Disc springs inside a milling spindle's hollow shaft pull a drawbar rearward to hold the tool. One part, at the rear of the springs, passes their force to the drawbar's nut, guides the drawbar in the shaft and ends its release stroke.

Positions run forward from the nut's front face, with the drawbar fully back:

- Drawbar: 16 mm thread, then an 18 mm shank from a shoulder at 5 mm. The nut is tightened towards this shoulder and is 24 mm across flats.
- Springs: 35.5 mm outside, 18.3 mm inside, ending at 15 mm. The last disc touches with its outer rim.
- Shaft: hardened bore of 40 mm, narrowing to 37 mm at 14.5 mm. The edge of this step has a 0.3 mm chamfer.

Duty:

- The drawbar must stop after 6.5 mm, to spare the springs.
- A cylinder pushes it with 16 kN, of which the springs then take 9.1 kN.
- 500,000 strokes, greased, at 600 pieces a year.

Three faces of this ring are pressed or rubbed 500,000 times, so it is turned from 100Cr6, hardened to 58 HRC and ground.

The rear 8 mm is a land 39.96 mm across, which slides in the 40 mm bore with 0.04 mm of play. Its front face is also the stop: it starts 14.5 − 8 = 6.5 mm from the step in the shaft. There it meets about 144 mm² of the step, so the 6.9 kN that the springs leave over makes 48 MPa.

In front of the land the ring is 36.6 mm across. That supports the springs' outer rim and still enters the 37 mm bore.

The springs press at the rim and the nut holds near the middle, so the ring is bent like a dish; its full 15 mm depth resists this. Inside, an 18.04 mm bore fits the shank. A web 5 mm thick, with a 16.2 mm hole, is clamped between the drawbar's shoulder and the nut, so the ring cannot work loose.

The model, in CadQuery:

```python
"""Spring guide.

Z runs rearward from the spindle's nose face; the nut's front face lies at BAR_NUT_Z, 394.2 mm.
"""

import cadquery as cq
from cadquery.selectors import RadiusNthSelector

EDGE = 0.5
SLIP = 0.04  # play of spigots and sliding fits
SHAFT_END_Z = 409
BAR_D = 18
BAR_THREAD = 16
BAR_NUT_L = 14.8
SPRING_ROOM_D = 37
GUIDE_D = 40
GUIDE_L = 15
GUIDE_LAND = 8
GUIDE_WEB = 5
BAR_NUT_Z = SHAFT_END_Z - BAR_NUT_L
BAR_SHOULDER_Z = BAR_NUT_Z - GUIDE_WEB  # the nut clamps the guide against it

GUIDE_Z, WASHER_D = BAR_NUT_Z - GUIDE_L, SPRING_ROOM_D - 0.4

# front part, which bears on the springs and enters the 37 mm bore, and the sliding land behind it
guide = (
    cq.Workplane("XY", origin=(0, 0, GUIDE_Z))
    .circle(WASHER_D / 2)
    .extrude(GUIDE_L - GUIDE_LAND)
    .faces(">Z")
    .workplane()
    .circle((GUIDE_D - SLIP) / 2)
    .extrude(GUIDE_LAND)
)
guide = guide.edges("%CIRCLE").edges(RadiusNthSelector(0)).edges(">Z").chamfer(0.4)

# stepped bore for the bar and its thread
guide = (
    guide.faces(">Z")
    .workplane()
    .hole(BAR_THREAD + 0.2)
    .faces("<Z")
    .workplane()
    .hole(BAR_D + SLIP, BAR_SHOULDER_Z - GUIDE_Z)
)

# edges of the thread's bore, then of the two ends
guide = guide.edges("%CIRCLE").edges(RadiusNthSelector(0)).chamfer(0.2)
guide = guide.faces(">Z").edges(RadiusNthSelector(-1)).chamfer(EDGE)
guide = guide.faces("<Z").edges(RadiusNthSelector(0)).chamfer(EDGE)
guide = guide.faces("<Z").edges(RadiusNthSelector(-1)).chamfer(0.2)

result = guide
```
